- Pressure vessel of a bench steam autoclave, loaded from above. Heights count from its underside.
- Bore 260 mm, for a 250 mm basket.
- Mouth at 317 mm. A rim ring of the same bore stands on it; the ring's neck follows the pot's wall.
- A heater plate, 200 mm across, backs the floor. It hangs on thirteen M6 studs with 7.5 mm flanges: one central, twelve at 92 mm radius.
- Inside, a tray stands on four legs at 94 mm radius.
- Handle brackets sit right and left, 48 mm wide, from 286 to 301.5 mm. Each lifts with 90 N, 63 mm outside the wall.
- The base's soft seal follows the lower outside corner, from 12.5 to 20 mm.
- At most 4.1 bar; 140 °C; steam and condensate, eight cycles a day; wiped clean.
- 2,000 a year.

The pot must hold 4.1 bar round a 250 mm basket and be easy to wipe. I draw it in one piece from 2 mm 316L, in three draws with an anneal, so there is no seam below the rim.

- **Wall:** hoop stress is 0.41 × 131 / 2 = 27 MPa, so 2 mm is ample.
- **Floor:** unbacked, the flat would see 0.75 × 0.41 × 96² / 2² = 708 MPa. It therefore has to lie on the heater plate. It is flat to 95.8 mm radius, just enough for the studs' flanges, which end at 92 + 3.75 = 95.75 mm.
- **Cone:** outside the flat the floor rises at 20° to the wall. There it carries pressure partly as tension in the sheet, not by bending alone.
- **Corner:** 16 mm inside radius, eight times the thickness. The sheet draws round it easily and a cloth reaches into it.
- **Mouth:** trimmed square, so that the ring's neck can be butt-welded to it.

The part in OpenSCAD (millimetres):

```openscad
// Pot. Its underside lies at z = -315.5 and its mouth at z = 1.5; RIM_Z (the height of z = 0) and FLOOR_Z count from the bench.

$fn = 240;

RIM_Z = 391.5;
FLOOR_Z = 76;
POT_R = 132;
POT_T = 2;  // thickness
// the heater plate backs the flat of the floor and hangs on studs at its edge; a cone carries on to the wall
POT_FLAT = 99;
POT_DISH = 20;
POT_CORNER = 18;
LID_T = 3;
RING_NECK = 1.5;
POT_TOP = LID_T - RING_NECK;
eps = 0.01;

function arc(centre, r, from, to, steps) =
    [for (i = [0:steps])
        let (a = from + (to - from) * i / steps)
        centre + r * [cos(a), sin(a)]];

// All that lies within the pot's outside (inset 0) or inside, up to the height top.
module pot_form(inset, top) {
    floor_z = FLOOR_Z - RIM_Z + inset;
    r = POT_R - inset;
    flat = POT_FLAT - inset * tan(POT_DISH / 2);
    corner_z = floor_z + (r - flat) * tan(POT_DISH);
    fillet_r = POT_CORNER - inset;

    rotate_extrude()
        polygon(concat(
            [[0, floor_z]],
            // flat to cone
            arc([flat - fillet_r * tan(POT_DISH / 2), floor_z + fillet_r],
                fillet_r, -90, POT_DISH - 90, 8),
            // cone to wall
            arc([r - fillet_r, corner_z + fillet_r * tan((90 - POT_DISH) / 2)],
                fillet_r, POT_DISH - 90, 0, 28),
            [[r, top], [0, top]]
        ));
}

difference() {
    pot_form(0, POT_TOP);
    pot_form(POT_T, POT_TOP + eps);
}
```
